Design the cap that closes the calf of a powered leg from below and carries its switch and sockets. Ten a year will do.

Zero: tube axis at the knee frame's lower end; x forward, y left, z up.
- Covers above end at z = 29.5, with outline half width about 30 mm, from x = 7 back to x = -76. They take 2.9 × 13 mm tapping screws at x = -60, y = ±21.5; x = -46, y = ±25.5; x = -11, y = ±25. Only the rear cover's belt tunnel hangs lower, into the cap: from x = -15.5 back to z = 27.3, within 23 mm of the middle as far as x = -34, 20 mm at x = -46 and 13 mm at x = -60; and behind x = -27 to z = 23.4, within 11 mm.
- Frame: a round socket 35 mm across at zero, with clamp ears back to x = -26.5, 18 mm wide. Its bolt lies at x = -21, z = 9, and is turned from the right with the cap in place.
- Rocker switch, cut-out 12.9 × 19.2, at x = -37.5, y = -7.
- Charging socket, 8 mm thread, at x = -38, y = 13.
- Snap-in plug socket, 8 × 34 mm with one corner cut, at x = -54.

The cap is wired on the bench and comes off rearward together with the calf's rear cover. Keep everything above z = -6.

The frame's socket stands in the cap and the tube runs on down through its floor, yet the cap has to leave rearward with its wires. A round hole would trap it. The opening is therefore a slot 35.6 mm wide that runs out at the front. Above the floor, a space 26 mm wide is kept free behind it for the clamp's ears.

The floor is 2 mm thick at z = -4 and carries the cut-outs for switch, charging socket and plug socket. The last follows the cut corner, so the socket goes in one way only.

The six screws sit in wells 6.2 mm wide that rise to z = 24. That leaves 5.5 mm of nylon under each head and 7.5 mm of screw for the covers above. A 9.2 mm hole in the right wall lets a key through to the clamp's bolt.

It is sintered from PA12, standing as in use, and dyed. Wells, floor and walls come out as one piece without a tool.

The model, in build123d:

```python
"""Bottom cap."""

import functools
import math
from bisect import bisect
from itertools import accumulate
from build123d import *

CLEAR = {1.6: 1.8, 2: 2.4, 2.2: 2.6, 2.5: 2.9, 2.9: 3.3, 3: 3.4, 4: 4.5, 5: 5.5, 6: 6.6}
SOCKET_D = 35
EAR_X = -26.5
EAR_Y = 9
PINCH_BOLT = (-21, 9)
FORK_IN = 20.1
WALL = 2
SEAM_Z = 29.5
CALF = [(-4, 28, -65), (12, 29, -70), (22, 30, -73), (34, 31, -78), (47, 32.5, -84), (69, 34, -93), (95, 35, -100), (129, 35.5, -103.5), (169, 36, -104), (189, 36, -103), (205, 35, -98), (216, 33.5, -87), (225, 32, -71)]
CALF_WIDEST, CALF_FRONT = -36, 14
COVER_EDGE = [(-13, -8), (7, 21), (7, 29), (5, 33), (5, 52), (6, 56), (6, 126), (2, 132), (4, 169), (3, 193), (-3, 206), (-5, 230)]
OPENING_X = -66
CAP_WELLS, WELL_TOP = [(-60, 21.5), (-46, 25.5), (-11, 25)], 24
SWITCH_AT, CHARGE_AT, OUTLET_X = (-37.5, -7), (-38, 13), -54
OUTLET = (8, 34)
X, Y, Z = Vector(1, 0, 0), Vector(0, 1, 0), Vector(0, 0, 1)
SIDES = (-1, 1)
CUT, KEEP = Mode.SUBTRACT, Mode.INTERSECT


def lobe(centre, radius):
    """A circle that an outline wraps round."""
    return (*centre, 0, radius)


def outline(*nodes):
    """A closed sketch through corners (x, y), rounded corners (x, y, radius) and lobes."""
    nodes = [(*n, 0, 0)[:4] for n in nodes]
    if sum(a[0] * b[1] - b[0] * a[1] for a, b in zip(nodes, nodes[1:] + nodes[:1])) < 0:
        nodes.reverse()
    headings = [math.atan2(b[1] - a[1], b[0] - a[0]) + math.asin((a[3] - b[3]) / math.dist(a[:2], b[:2])) for a, b in zip(nodes, nodes[1:] + nodes[:1])]
    way = lambda angle: Vector(math.cos(angle), math.sin(angle))
    bends = []
    for k, (x, y, corner, wrap) in enumerate(nodes):
        come, go, point = headings[k - 1], headings[k], Vector(x, y)
        if wrap:
            ends = [point + way(h - math.pi / 2) * wrap for h in (come, go)]
        else:
            back = corner * abs(math.tan((go - come) / 2))
            ends = [point - way(come) * back, point + way(go) * back]
        bends.append((*ends, way(come)))
    with BuildSketch() as sketch:
        with BuildLine():
            for (start, end, tangent), following in zip(bends, bends[1:] + bends[:1]):
                if (end - start).length > 1e-6:
                    TangentArc(start, end, tangent=tangent)
                if (following[0] - end).length > 1e-6:
                    Line(end, following[0])
        make_face()
    return sketch.sketch


def oblong(x0, x1, y0, y1, radius=0):
    return outline((x0, y0, radius), (x1, y0, radius), (x1, y1, radius), (x0, y1, radius))


def slot(a, b, width):
    return outline(lobe(a, width / 2), lobe(b, width / 2))


def plan(sketch, z0, z1, mode=Mode.ADD):
    """Extrudes a sketch in x and y from z0 to z1."""
    extrude(Plane.XY.offset(z0) * sketch, z1 - z0, dir=Z, mode=mode)


def side(sketch, y0, y1, mode=Mode.ADD):
    """Extrudes a sketch in x and z from y0 to y1."""
    extrude(Plane.XZ.offset(-y0) * sketch, y1 - y0, dir=Y, mode=mode)


def turn(profile, mode=Mode.ADD):
    """Revolves a profile in radius and z."""
    revolve(Plane.XZ * outline(*profile), Axis.Z, mode=mode)


def on(point, way, x_dir=None):
    """The place with its z along way."""
    way = Vector(way)
    return Plane(point, x_dir=x_dir or (X if abs(way.X) < 0.5 else Y), z_dir=way).location


@functools.cache
def revolved(profile):
    with BuildPart() as tool:
        turn([(0, profile[0][1]), *profile, *([(0, profile[-1][1])] if profile[-1][0] else [])])
    return tool.part


def holes(points, way, *profile):
    """Cuts a profile in radius and depth at each point."""
    with Locations(*[on(p, way) for p in points]):
        add(revolved(profile), mode=CUT)


def drilled(points, way, d, depth):
    holes(points, way, (d / 2, 0), (d / 2, depth))


def loft_section(x, y0, y1, z0, z1, n, mid):
    """The outline across x: y0 to y1 wide at height mid, z0 to z1 high; n is its fullness above and below."""
    y, half, edges = (y0 + y1) / 2, (y1 - y0) / 2, []
    for high, power in zip((z1 - mid, z0 - mid), n):
        turns = [k * math.pi / 400 for k in range(401)]
        rise = [abs(math.sin(t)) ** (2 / power) if 0 < k < 400 else 0 for k, t in enumerate(turns)]
        fine = [Vector(x, y + half * math.copysign(abs(math.cos(t)) ** (2 / power), math.cos(t)), mid + high * r) for t, r in zip(turns, rise)]
        run = [0, *accumulate((b - a).length for a, b in zip(fine, fine[1:]))]
        spots = [(bisect(run, s := run[-1] * k / 12) - 1, s) for k in range(1, 12)]
        points = [fine[0], *(fine[i] + (fine[i + 1] - fine[i]) * ((s - run[i]) / (run[i + 1] - run[i])) for i, s in spots), fine[-1]]
        ways = [Vector(0, 0, way * high).normalized() * (run[-1] / 12) for way in (1, -1)]
        edges.append(Edge.make_spline(points, ways, parameters=list(range(13)), scale=False))
    return Wire(edges)


def closing_rows(row, depth, how):
    """Rows that close an end over depth: a "dome", a barrel about "z", or "flat" with an edge of that radius."""
    x, y0, y1, z0, z1, n, mid = row
    y, out = (y0 + y1) / 2, []
    for f in (0.12, 0.2, 0.3, 0.4, 0.5, 0.6, 0.7, 0.8, 0.87, 0.93, 0.97, 0.99, 1):
        fy, fz = {"dome": (f, f), "z": (f, 1 - (1 - f) ** 4 * 0.6), "flat": (1, 1)}[how]
        edge = abs(depth) * (1 - f) * (how == "flat")
        out.append((x + depth * (1 - math.sqrt(1 - f * f)), y + (y0 - y) * fy + edge, y + (y1 - y) * fy - edge, mid + (z0 - mid) * fz + edge, mid + (z1 - mid) * fz - edge, n, mid))
    return out


def even_rows(rows, count):
    """Rows at even steps, on curves that pass through the given ones without overshoot."""
    flat = [(*r[:5], *r[5], r[6]) for r in rows]
    steps = [math.hypot(b[0] - a[0], max(abs(v - u) for u, v in zip(a[1:5], b[1:5]))) for a, b in zip(flat, flat[1:])]
    rates = [[(v - u) / h for u, v in zip(a, b)] for a, b, h in zip(flat, flat[1:], steps)]
    slopes = [rates[0], *([2 * p * q / (p + q) if p * q > 0 else 0 for p, q in zip(a, b)] for a, b in zip(rates, rates[1:])), rates[-1]]
    out = []
    for i in range(count):
        s, k = i * sum(steps) / (count - 1), 0
        while k < len(steps) - 1 and s > steps[k]:
            s, k = s - steps[k], k + 1
        t, h = s / steps[k], steps[k]
        r = [(1 + 2 * t) * (1 - t) ** 2 * a + t * (1 - t) ** 2 * h * p + t * t * (3 - 2 * t) * b + t * t * (t - 1) * h * q for a, b, p, q in zip(flat[k], flat[k + 1], slopes[k], slopes[k + 1])]
        out.append((*r[:5], (r[5], r[6]), r[7]))
    return out


def skin(rows, wall=0, start=None, end=None, at=Plane.XY, count=30):
    """A smooth solid through rows along x, or the room inside its wall; start and end close it."""
    slope = lambda k, i: (rows[min(k + 1, len(rows) - 1)][i] - rows[max(k - 1, 0)][i]) / (rows[min(k + 1, len(rows) - 1)][0] - rows[max(k - 1, 0)][0])
    inset = [(r[0], *(r[i] + wall * math.hypot(1, slope(k, i)) * (1 if i % 2 else -1) for i in range(1, 5)), *r[5:]) for k, r in enumerate(rows)]
    for way, how in ((1, start), (-1, end)):
        first, *rest = inset[::way]
        first = (first[0] + way * wall, *first[1:])
        inset = ((closing_rows(first, way * (how[0] - wall), how[1]) if how else [first]) + rest)[::way]
    return Solid.make_loft([at * loft_section(*r) for r in even_rows(inset, count)])


UPRIGHT = Plane((0, 0, 0), x_dir=Z, z_dir=X)


@functools.cache
def calf(wall=0):
    return skin([(z, -y, y, rear, CALF_FRONT, (4, 3), CALF_WIDEST) for z, y, rear in CALF], wall, at=UPRIGHT)


def behind_edge(inset):
    return outline(*[(x - inset, z) for x, z in COVER_EDGE], (-120, COVER_EDGE[-1][1]), (-120, COVER_EDGE[0][1]))


@functools.cache
def calf_shell():
    """The hollow shell that this cap and the covers above are cut from."""
    with BuildPart() as room:
        add(calf(WALL))
        side(behind_edge(WALL), -50, 50, KEEP)
    with BuildPart() as shell:
        add(calf())
        side(behind_edge(0), -50, 50, KEEP)
        add(room.part, mode=CUT)
        plan(oblong(OPENING_X, 30, -FORK_IN - 0.6, FORK_IN + 0.6, 5), 208, 230, CUT)
    return shell.part


def inside_wall(features):
    """Adds bosses and ribs, ending in the middle of the wall."""
    with BuildPart() as clipped:
        add(features.part)
        add(calf(WALL / 2), mode=KEEP)
    add(clipped.part)


CAP_FLOOR = CALF[0][0]


def outlet_outline(grow):
    """Round the plug socket; its cut corner keys it."""
    x, y = OUTLET[0] / 2 + grow, OUTLET[1] / 2 + grow
    return outline((-x, -y), (x, -y), (x, y - 1.5), (x - 1.5, y), (-x, y))


wells = [(x, s * y) for x, y in CAP_WELLS for s in SIDES]
scoop = lambda x, y, width: slot((x, y), (x, 2 * y), width)
with BuildPart() as fittings:
    for x, y in wells:
        plan(scoop(x, y, 9), CAP_FLOOR, SEAM_Z)
with BuildPart() as cap:
    add(calf_shell())
    inside_wall(fittings)
    side(outline((-68.5, 8), lobe((-71, 13), 2), (-69.5, 17.5)), -7, 7)  # a small nose on the outside of the rear wall
    plan(oblong(-120, 30, -50, 50), -10, SEAM_Z, KEEP)
    plan(slot((0, 0), (30, 0), SOCKET_D + 0.6), -10, SEAM_Z, CUT)  # open forward: the cap comes off with the calf cover
    plan(oblong(EAR_X - 0.4, 0, -EAR_Y - 4, EAR_Y + 4), 0, SEAM_Z, CUT)
    for x, y in wells:
        plan(scoop(x, y, 6.2), -10, WELL_TOP, CUT)
    drilled([(x, y, WELL_TOP) for x, y in wells], Z, CLEAR[2.9], SEAM_Z - WELL_TOP)
    drilled([(PINCH_BOLT[0], -40, PINCH_BOLT[1])], Y, 9.2, 20)
    plan(oblong(SWITCH_AT[0] - 6.45, SWITCH_AT[0] + 6.45, SWITCH_AT[1] - 9.6, SWITCH_AT[1] + 9.6), -10, 0, CUT)
    plan(Pos(OUTLET_X, 0) * outlet_outline(0.1), -10, 0, CUT)
    drilled([(*CHARGE_AT, CAP_FLOOR)], Z, 8.3, WALL)

result = cap.part
```
